- Bottom ledge of a recess in a robot's sheet-steel end skirt. A small hatch stands on it and is lifted out for service.
- Datum: robot's centreline and the floor; x outward. The ledge's top is at z 50.
- Skirt: 2 mm steel, inner face at x 548. The ledge is welded to it.
- Recess cheeks: outer faces at y ±167, lower edges at z 52.
- Hatch: 0.7 kg, 2 mm thick, foot at x 530 to 532, leaning back 9°. Two tabs, 20 mm wide and 6 mm long, at y ±110, point down along its slope.
- Behind the hatch a 22 kg battery, or at the robot's other end a lighter drawer of electrics, slides on rails with its underside at z 52. As it is put in, its tail rests on the ledge before it climbs the rails' ramps, which start at x 500 and z 48.5.
- Indoor use. 120 a year.

The ledge has to keep the hatch's foot in place, and to carry the battery's tail as it is put in: half of 22 kg, or 108 N. At the ledge's inner edge, 28 mm from the skirt, that makes 3.0 Nm. With at least 100 mm of weld in all, as deep as the sheet, the strip is bent to 45 MPa, and DC01 yields at 140 MPa or more. So a flat strip of 2 mm DC01 does it, the same gauge as the skirt, so the two weld evenly and are coated together. It has no bends.

It is 346 mm long and runs 6 mm past each cheek, which covers the recess's lower corners from below. It reaches from the skirt's inner face to x 520, so 10 mm of strip remains behind the hatch's foot.

The slots are 3.6 mm wide for 2 mm tabs. A tab that leans 9° takes up 2.3 mm as it passes through the strip, and the rest lets the hatch be tilted in and drawn out by hand. Lengthwise the slots have 0.2 mm of play at each end, which centres the hatch.

The model, in FreeCAD:

```python
"""Hatch sill. Here z = 0 is its underside, 48 mm above the floor."""

import FreeCAD as App
import Part
from FreeCAD import Vector

base_x = 550
sheet = 2
recess_y = 165
hatch_x = 530
hatch_tab_y, hatch_tab_w = 110, 20
tab_play = 0.2


def both(values):
    return [s * v for v in values for s in (-1, 1)]


def window(u0, u1, v0, v1, depth):
    return Part.makeBox(u1 - u0, v1 - v0, depth, Vector(u0, v0, 0))


def slots(spots, u, v, depth):
    """Slots for tabs of u by v, with their play."""
    return [window(a - u / 2 - tab_play, a + u / 2 + tab_play, b - v / 2 - tab_play, b + v / 2 + tab_play, depth) for a, b in spots]


part = window(hatch_x - 10, base_x - sheet, -recess_y - 8, recess_y + 8, sheet)
part = part.cut(slots([(hatch_x + 1.5, y) for y in both([hatch_tab_y])], 3.2, hatch_tab_w, sheet))

result = part.removeSplitter()
Part.show(result)
```
